The bowed end face of a driverless vehicle needs a light cover that fitters take off often. z is from the floor, y from the middle, x forward from the seams.

- Seams at y = ±197.3, facing 22° off straight ahead. Behind them lie steel laps with M4 nuts 15 in from the seam, at z = 75 and 269. The laps carry on the outer faces of the skins beside them, and the cover lies on them.
- Floor plate top at z = 35; roof rim at z = 311.
- The bumper's face is 65 ahead at the middle and may be crushed by 10. It must always touch first.
- Scanner view: free over y = ±120, z = 192 to 215.
- Control panel: buttons and display within y = ±116, z = 120 to 166.
- Two sensors, 18 across, at y = ±150, z = 132.
- 400 a year, indoors, with knocks from trolleys.

A shell curved in plan, with a rounded top edge, suits vacuum forming: 3 mm ABS over one raised tool. At 400 a year that needs no closed mould, and ABS takes knocks that would dent thin steel.

The face is an arc of about R455 that runs straight into the laps for 30 at each seam, so it sits flat under its four screws. The roof falls forward by 10°, which is also the draft that frees it from the tool. The edge between them is R18.

A bead 6 proud runs across at z = 102 and stiffens the face. It is the foremost point, 53 ahead of the seams, 2 behind the bumper even when that is crushed.

The openings are routed afterwards, with R10 corners: a scanner slot with its sill at z = 188, which runs on and narrows to y = ±188; a 240 x 52 window for the panel; and two 24 mm holes.

The part in FreeCAD (millimetres):

```python
"""Nose. x is from the vehicle's middle, so the seams lie at x = 438.9; y and z are as in the brief."""

import FreeCAD as App
import Part
from FreeCAD import Vector
from math import cos, radians, sin

CLEAR = {3: 3.4, 4: 4.5, 5: 5.5, 6: 6.6, 8: 9}
BASE_Z, PLATE_T = 27, 8
BASE_TOP = BASE_Z + PLATE_T
CORNER, CORNER_R, SEAM = (297, 140), 153, 22  # the nose meets the corner at this angle
WALL_TOP, WALL_GAP = 309, 1  # end covers and side panels come out under the top cover's rim
WALL_H = WALL_TOP - BASE_TOP
LAP_UP = 40
SHELL = 3
NOSE_LAND, NOSE_TOP, NOSE_SLOPE, NOSE_SHOULDER, NOSE_SCREW = 30, 310, 10, 18, 15
BEAD_Z, BEAD_R, BEAD_PROUD, BEAD_BOW = 102, 20, 6, 350
SCAN_TOP, SCAN_END, SCAN_SILL, WINDOW_R = 243, (188, 225), (118, 188), 10  # the slot deepens from its ends (y, z) to a level sill
CONSOLE_WINDOW, CONSOLE_Z = (240, 52), 143
SONAR_Y, SONAR_Z, SONAR_HOLE = 150, 132, 24
TOP_Z = 311
TOP_H = 16
CEILING = TOP_Z + TOP_H - SHELL


def polar(r, angle, at=(0, 0)):
    return (at[0] + r * cos(radians(angle)), at[1] + r * sin(radians(angle)))


SEAM_AT = polar(CORNER_R, SEAM, CORNER)
LAP_ZS = (LAP_UP, WALL_H - LAP_UP)
SCAN_SLOT = [(SCAN_END[0], SCAN_TOP), SCAN_END, SCAN_SILL]
SCAN_SLOT += [(-y, z) for y, z in SCAN_SLOT[::-1]]
NOSE_R = (SEAM_AT[1] - NOSE_LAND * cos(radians(SEAM))) / sin(radians(SEAM))
NOSE_CENTRE = SEAM_AT[0] + NOSE_LAND * sin(radians(SEAM)) - NOSE_R * cos(radians(SEAM))
NOSE_SCREWS = [
    (Vector(x, s * y, BASE_TOP + z), Vector(*polar(1, s * SEAM), 0))
    for x, y in [polar(SHELL, SEAM, polar(NOSE_SCREW, SEAM - 90, SEAM_AT))]
    for s in (-1, 1)
    for z in LAP_ZS
]


def nose_form(wall):
    """The nose as formed and not yet trimmed: its outside (wall = SHELL) or its tool (wall = 0)."""
    r, low, back = NOSE_R + wall, BASE_TOP - 15, 30
    land = polar(r, SEAM, (NOSE_CENTRE, 0))
    rim = polar(NOSE_LAND + back, SEAM + 90, land)
    arc = Part.Arc(
        Vector(land[0], land[1], low), Vector(NOSE_CENTRE + r, 0, low), Vector(land[0], -land[1], low)
    ).toShape()
    outline = [land, rim, (rim[0] - back, rim[1]), (rim[0] - back, -rim[1]), (rim[0], -rim[1]), (land[0], -land[1])]
    sides = Part.makePolygon([Vector(x, y, low) for x, y in outline])
    form = Part.Face(Part.Wire([arc] + sides.Edges)).extrude(Vector(0, 0, NOSE_TOP + back - low))

    roof = App.Placement(Vector(SEAM_AT[0], 0, NOSE_TOP), App.Rotation(Vector(0, 1, 0), NOSE_SLOPE))
    above = Part.makeBox(400, 600, 100, Vector(-200, -300, wall - SHELL))
    form = form.cut(above.transformed(roof.toMatrix())).Solids[0]
    top = max(form.Faces, key=lambda f: f.CenterOfMass.z)
    form = form.makeFillet(NOSE_SHOULDER - SHELL + wall, [e for e in top.Edges if e.CenterOfMass.x > rim[0] + 1])

    crest = NOSE_CENTRE + NOSE_R + SHELL + BEAD_PROUD
    bead = Part.makeTorus(BEAD_BOW - BEAD_R, BEAD_R - SHELL + wall, Vector(crest - BEAD_BOW, 0, BEAD_Z))
    return form.fuse(bead)


def window(prism):
    """A window's cutter along x, with its corners rounded."""
    return prism.makeFillet(WINDOW_R, [e for e in prism.Edges if e.BoundBox.XLength > 99])


width = 2 * SEAM_AT[1] + WALL_GAP
bottom = BASE_TOP + WALL_GAP
trim = Part.makeBox(600 - SEAM_AT[0], width, CEILING - bottom, Vector(SEAM_AT[0], -width / 2, bottom))
part = nose_form(SHELL).common(trim).cut(nose_form(0))

slot = Part.makePolygon([Vector(SEAM_AT[0], y, z) for y, z in SCAN_SLOT + SCAN_SLOT[:1]])
cutters = [window(Part.Face(slot).extrude(Vector(100, 0, 0)))]
console_y, console_z = CONSOLE_WINDOW
cutters.append(
    window(Part.makeBox(100, console_y, console_z, Vector(SEAM_AT[0], -console_y / 2, CONSOLE_Z - console_z / 2)))
)
for y in (-SONAR_Y, SONAR_Y):
    cutters.append(Part.makeCylinder(SONAR_HOLE / 2, 100, Vector(SEAM_AT[0], y, SONAR_Z), Vector(1, 0, 0)))
for at, way in NOSE_SCREWS:
    cutters.append(Part.makeCylinder(CLEAR[5] / 2, 3 * SHELL, at - way * (2 * SHELL), way))
for cutter in cutters:
    part = part.cut(cutter)

result = part
Part.show(result)
```
